Please design the side of a box-shaped wrist housing; each housing has two, and we need 120 a year.

The housing's roof is a steel plate, 490 mm long, welded on top. Its floor is a removable 12 mm plate, 120 mm below the roof, carrying the wrist's reducer and everything that hangs from it. Taking mid-length and the floor's upper face as datum:
- the floor has Ø6.6 holes at 0, ±110 and ±215 mm, in one line under this part;
- cables and hands pass at two places, centred ±150 mm along and 66 mm up, closed by bought grommets for 110 × 60 mm openings with 20 mm corners;
- steel cleats for side boxes are welded to the outer face at both ends.

The floor carries 140 kg and up to 500 N·m of twist about the vertical, shared by both sides.

The load is small for steel. Half of 140 kg is 690 N, and between and beside the openings 270 mm of length remains. What sets the thickness is the joint to the floor, which must come off: M6 threads go straight up into the lower edge. In a 12 mm plate they keep 3 mm of metal on each side, so no flange or welded nuts are needed.

The wall is laser-cut from S235, 490 × 120 mm, to be welded to roof and cleats. Its two openings are 110 × 60 mm and start 36 mm above the floor. Straight from the laser their edges are square and sharp, and can cut a hand that reaches in, so they are broken by 0.5 mm on both faces before the wall is welded. The five threads are 16 mm deep with the drill 3 mm deeper, so 17 mm of solid plate stays under each opening. They are tapped after welding, when the edge has settled.

CAD program (FreeCAD, mm):

```python
"""Wrist wall."""

import FreeCAD as App
import Part
from FreeCAD import Vector


def pair(x, y=0):
    """A point and its mirror image."""
    return [(-x, y), (x, y)]


PITCH = {3: 0.5, 4: 0.7, 5: 0.8, 6: 1, 8: 1.25, 10: 1.5, 12: 1.75, 16: 2}
WRIST_W = 214
WRIST_L = 490
WRIST_H = 120
WRIST_WALL = 12
WRIST_PORTS, WRIST_PORT = pair(150, 66), (110, 60)
PORT_BREAK = 0.5  # off the openings' edges, which a hand meets
FLOOR_SCREWS = [(x, y) for y in (-215, -110, 0, 110, 215) for x, _ in pair((WRIST_W - WRIST_WALL) / 2)]
NEAR = Vector(0, -1, 0)


def drill(shape, places, d, depth):
    return shape.cut([Part.makeCylinder(d / 2, depth, p, NEAR * -1) for p in places])


def tap(shape, places, d, depth):
    """A blind thread, with the tap drill three pitches deeper."""
    shape = drill(shape, places, d, depth)
    return drill(shape, places, round(d - PITCH[d] + 0.01, 1), depth + 3 * PITCH[d])


def make_wrist_wall():
    wall = Part.makeBox(WRIST_L, WRIST_H, WRIST_WALL, Vector(-WRIST_L / 2, 0, 0))
    width, height = WRIST_PORT
    for x, y in WRIST_PORTS:
        port = Part.makeBox(width, height, WRIST_WALL, Vector(x - width / 2, y - height / 2, 0))
        port = port.makeFillet(20, [e for e in port.Edges if e.BoundBox.ZLength > 1])
        wall = wall.cut(port)

    # the openings' edges on both faces, inside the wall's outline
    rims = []
    for e in wall.Edges:
        c = e.CenterOfMass
        inside = abs(c.x) < WRIST_L / 2 - 1 and 1 < c.y < WRIST_H - 1
        if inside and abs(c.z - WRIST_WALL / 2) > 1:
            rims.append(e)
    wall = wall.makeChamfer(PORT_BREAK, rims)

    return tap(wall, [Vector(y, 0, WRIST_WALL / 2) for x, y in FLOOR_SCREWS if x > 0], 6, 16)


result = make_wrist_wall()
Part.show(result)
```
